Three of these hold a resolver's stator in a motor. While they are loose, a fitter must be able to turn the stator to its zero; tightened, they must keep it there under a robot's vibration.

- The resolver's flange is 58 mm across and 3 mm thick and lies on a flat aluminium seat. Behind the flange, the resolver's case is 52.4 mm across and rises another 3 mm.
- M4 threads in the seat lie on a 66 mm circle round the same axis, for M4 x 12 screws with 7 mm heads, which go in with threadlocker.
- The fitter works from behind, with one hand on the resolver, and shouldn't have to line anything up.
- The motor makes 18,000 of them necessary each year.

A round cleat grips in any position, so nothing needs lining up, and it can be turned complete from bar. Free-cutting steel, zinc-plated, suits 18,000 a year on a lathe.

The foot, 7.5 mm across, stands beside the resolver's flange with 0.25 mm to spare. It is 2.8 mm high against the flange's 3 mm, so the rim presses on the flange before the foot can reach the seat. The rim, 13 mm across and 2.5 mm thick, overlaps the flange by 2.5 mm and stops 0.3 mm short of the resolver's case.

The 4.5 mm hole clears the M4 screw. With 5.5 mm taken up by cleat and flange, 6.5 mm of the screw is left for the thread.

The model, in FreeCAD:

```python
"""Resolver cleat. z = 0 is where the rim lies on the resolver's flange, and z points to the seat."""

import FreeCAD as App
import Part
from FreeCAD import Vector

RESOLVER_FLANGE_T = 3
CLEAT_D, CLEAT_T, CLEAT_FOOT_D, CLEAT_HOLE = 13, 2.5, 7.5, 4.5
CLEAT_FOOT = RESOLVER_FLANGE_T - 0.2  # short of the seat, so that the rim pinches the flange


def edges_at(part, z):
    return [e for e in part.Edges if abs(e.CenterOfMass.z - z) < 1e-3]


cleat = Part.makeCylinder(CLEAT_D / 2, CLEAT_T, Vector(0, 0, -CLEAT_T))
cleat = cleat.fuse(Part.makeCylinder(CLEAT_FOOT_D / 2, CLEAT_FOOT)).removeSplitter()
cleat = cleat.makeChamfer(0.3, edges_at(cleat, CLEAT_FOOT))
cleat = cleat.cut(Part.makeCylinder(CLEAT_HOLE / 2, CLEAT_T + CLEAT_FOOT + 2, Vector(0, 0, -CLEAT_T - 1)))

result = cleat
Part.show(result)
```
